At each end of its stroke, the upright ram of a gantry loader must run into a 20 mm polyurethane buffer on the carriage. The buffers' centre lines are 39 mm behind the ram's rear face, in line with its middle. Measured from the ram's lower end, the striking faces belong at 35 mm, facing up, and 1,045 mm, facing down; the ram is 1,080 mm long, and a guide rail fills its back from 42 to 1,042 mm. The ram's rear wall is 9 mm of aluminium and can be tapped. In a fault the drive can press with 1,640 N. One piece is wanted for both ends, so 120 a year, in an oily place.

A plain block sticking out of the ram is enough. I saw it from bright 25.4 mm square S235 bar, drill it and blacken it. The bar's own faces are the striking faces, so nothing is milled. The section fits the 35 mm left at either end of the ram.

The length is 46 mm, which carries the block 7 mm past the buffer's centre.

Pressed at 39 mm, the block sees 1,640 x 39 = 64 N m. The two 5.5 mm screw holes lie on the neutral axis, so the stress is only 64,000 / 2,730 = 23 MPa. Each of the two M5 screws is pulled with about 64,000 / 12.7 / 2 = 2.5 kN.

The screws run through the whole block. At 55 mm long they fill the 9 mm wall with thread. Being symmetrical, the block fits either end of the ram.

CAD program (FreeCAD, mm):

```python
"""Ram stop. Its end on z = 0 lies against the ram's back; z points backward, and y up the ram."""

import FreeCAD as App
import Part
from FreeCAD import Vector

CLEAR = {3: 3.4, 4: 4.5, 5: 5.5, 6: 6.6, 8: 9, 12: 14}
STOP_W, STOP_H, STOP_L, STOP_HOLES = 25.4, 25.4, 46, [(-7, 0), (7, 0)]  # behind the ram

stop = Part.makeBox(STOP_W, STOP_H, STOP_L, Vector(-STOP_W / 2, -STOP_H / 2, 0))
holes = [Part.makeCylinder(CLEAR[5] / 2, STOP_L, Vector(x, y, 0)) for x, y in STOP_HOLES]
stop = stop.cut(holes)

result = stop
Part.show(result)
```
